A hollow shaft carries the drive for a robot's wrist bend through the forearm, with a second shaft turning inside it. 60 a year.

Datum: front face of the rear bearing; distances forward unless stated.
- Rear bearing: 25 × 37 × 7 mm; it locates the shaft.
- Behind it: a keyed gear with a 22 mm bore, 25 mm long, pressed on and secured.
- Front: a coupling sleeve with a 21-tooth, module 1 spline, its rear end at 599.5 mm. The sleeve is 82 mm long and glued to this shaft; its front end rides on the next shaft's spline, about 675 mm from the datum, which supports this end.
- The inner shaft is 12 mm, with a guide ring for a 13 mm bore. Its own coupling ends at 628.5 mm and must stay free.
- The shaft passes through a 32 mm bore in a reducer that turns at another speed.
- Torque: 18 N m peak, reversing. Speed: 2,300 rpm.

A 13 mm bore inside and a 32 mm bore outside set the room. I take drawn 42CrMo4 tube of 28 × 13 mm, which leaves 2 mm all round in the reducer. Over some 680 mm between the bearing and the next shaft's spline it whirls near 8,100 rpm, three and a half times its speed.

Only the ends are turned. At the rear come a ground 25 mm seat for the bearing, then a 22 mm seat for the gear with a circlip behind it. The key is the low 6 × 4 form: its seat is 2.5 mm deep and leaves 2 mm of wall over the bore. A normal key would leave 1 mm.

At the front the spline is 15 mm long, behind it an 18 mm neck where the hob runs out. That neck is thin, yet 18 N m gives it only 22 MPa. The coupling stops against the shoulder behind the neck. The tube's end stays 3 mm clear of the inner shaft's coupling.

The model, in CadQuery:

```python
"""B tube, the hollow shaft of the bend drive; T stands for the shaft inside it.

z runs rearward from the apex of the mitre gear in front of the tube. The brief's datum, the front face of the rear bearing, is z = 778.
"""

import math
import cadquery as cq

KEY_W, KEY_LENGTH, KEY_SEAT = 6, 20, 2.5  # the hollow B tube takes the low form, DIN 6885-3
CIRCLIP = (21, 1.2)  # DIN 471: groove, thickness
BEARING = {"6305": (25, 62, 17), "6805": (25, 37, 7)}
SEAT = 0.005
R22, R25 = (d / 2 + SEAT for d in (22, 25))
FOREARM = 1025
W_GEAR_W = 14
W_PLANES = {"R": -40, "B": -19}  # front faces of the gear stages
B_TUBE_D = 28
B_TUBE_BORE = 13
B_SPLINE_MODULE, B_SPLINE_NECK, B_SPLINE_LENGTH = 1, 18, 15  # the neck lets the hob run out
T_SPLINE_LENGTH = 12
SPLINE_TEETH = 21
SPLINE_NECK = 11
SPLINE_PLAY = 0.05
SPLINE_GAP = 3
STUB_SPAN = 18
TRAIN_M = 2
TRAIN_TEETH = 35
TRAIN_STEP = TRAIN_M * TRAIN_TEETH
T_CROSS, B_CROSS = 2 * TRAIN_STEP, 3 * TRAIN_STEP
B_GEARS_BACK = 42


def half_tooth(radius, module, teeth, backlash):
    """Half the angle of a 20 degree involute tooth at a radius."""
    pitch, angle = module * teeth / 2, math.radians(20)
    there = math.acos(min(1, pitch * math.cos(angle) / radius))
    return (math.pi / 2 - backlash) / teeth + math.tan(angle) - angle - math.tan(there) + there


def polar(r, a):
    return (r * math.cos(a), r * math.sin(a))


def spur(sketch, module, teeth, backlash, below=1.25, above=1):
    """Draws the outline of a spline, with a tooth on +x. backlash, and the depths below and above the pitch circle, are in modules."""
    pitch = module * teeth / 2
    root, tip = pitch - below * module, pitch + above * module
    start = max(root, pitch * math.cos(math.radians(20)))
    radii = [start + (tip - start) * (k / 4) ** 1.5 for k in range(5)]
    foot, step = half_tooth(start, module, teeth, backlash), 2 * math.pi / teeth
    sketch = sketch.moveTo(*polar(root, -foot))
    for i in range(teeth):
        middle = i * step
        rising, falling = (
            [polar(r, middle + s * half_tooth(r, module, teeth, backlash)) for r in radii] for s in (-1, 1)
        )
        sketch = (
            sketch.lineTo(*rising[0])
            .spline(rising[1:], includeCurrent=True)
            .threePointArc(polar(tip, middle), falling[-1])
            .spline(falling[-2::-1], includeCurrent=True)
            .lineTo(*polar(root, middle + foot))
            .threePointArc(polar(root, middle + step / 2), polar(root, middle + step - foot))
        )
    return sketch.close()


R_GEAR_SEAT = 3
B_GEAR_HUB = W_PLANES["B"] - W_PLANES["R"] - R_GEAR_SEAT - BEARING["6805"][2]

B_TUBE_TO = FOREARM - B_CROSS  # from the apex of the shaft's mitre gear to the elbow axis, where W_PLANES has its zero
B_STUB_SHOULDER = B_GEARS_BACK + BEARING["6305"][2] + STUB_SPAN + BEARING["6805"][2]
B_STUB_END = B_STUB_SHOULDER + SPLINE_NECK + B_SPLINE_LENGTH
T_STUB_END = B_STUB_END + B_CROSS - T_CROSS + SPLINE_GAP + T_SPLINE_LENGTH
T_SHAFT_FRONT = T_STUB_END + SPLINE_GAP / 2
T_SHAFT_SHOULDER = T_SHAFT_FRONT + T_SPLINE_LENGTH + SPLINE_NECK
B_TUBE_FRONT = T_SHAFT_SHOULDER + T_CROSS - B_CROSS + SPLINE_GAP  # the T coupling turns inside the B coupling, between the two B splines
B_TUBE_SHOULDER, B_TUBE_SEAT = B_TUBE_FRONT + B_SPLINE_LENGTH + SPLINE_NECK, B_TUBE_TO + W_PLANES["R"] + R_GEAR_SEAT
B_TUBE_HUB, B_TUBE_CLIP = B_TUBE_TO + W_PLANES["B"] - B_GEAR_HUB, B_TUBE_TO + W_PLANES["B"] + W_GEAR_W
B_TUBE_KEY = (B_TUBE_HUB + B_TUBE_CLIP) / 2
B_TUBE_END = B_TUBE_CLIP + 3.5

spline_r = B_SPLINE_MODULE * (SPLINE_TEETH / 2 + 1)
spline_end = B_TUBE_FRONT + B_SPLINE_LENGTH
groove_r, groove_end = CIRCLIP[0] / 2, B_TUBE_CLIP + CIRCLIP[1] + 0.1

# (radius, height) corners
B_TUBE = [
    (B_TUBE_BORE / 2, B_TUBE_FRONT),
    (spline_r - B_SPLINE_MODULE, B_TUBE_FRONT),
    (spline_r, B_TUBE_FRONT + B_SPLINE_MODULE),
    (spline_r, spline_end),
    (B_SPLINE_NECK / 2, spline_end),
    (B_SPLINE_NECK / 2, B_TUBE_SHOULDER),
    (B_TUBE_D / 2 - 2, B_TUBE_SHOULDER),
    (B_TUBE_D / 2, B_TUBE_SHOULDER + 2),
    (B_TUBE_D / 2, B_TUBE_SEAT),
    (R25, B_TUBE_SEAT),
    (R25, B_TUBE_HUB - 0.5),
    (R25 - 0.5, B_TUBE_HUB),
    (R22, B_TUBE_HUB),
    (R22, B_TUBE_CLIP),
    (groove_r, B_TUBE_CLIP),
    (groove_r, groove_end),
    (R22, groove_end),
    (R22, B_TUBE_END - 0.5),
    (R22 - 0.5, B_TUBE_END),
    (B_TUBE_BORE / 2, B_TUBE_END),
]

tube = cq.Workplane("XZ").polyline(B_TUBE).close().revolve(360, (0, 0, 0), (0, 1, 0))

keyway = (
    cq.Workplane("YZ", origin=(22 / 2 - KEY_SEAT, 0, B_TUBE_KEY))
    .slot2D(KEY_LENGTH, KEY_W, 90)
    .extrude(KEY_SEAT + SEAT)
)

gaps = spur(
    cq.Workplane("XY", origin=(0, 0, B_TUBE_FRONT)).circle(B_SPLINE_MODULE * (SPLINE_TEETH / 2 + 3)),
    B_SPLINE_MODULE,
    SPLINE_TEETH,
    SPLINE_PLAY / B_SPLINE_MODULE,
).extrude(B_SPLINE_LENGTH)

result = tube.cut(keyway).cut(gaps)
```
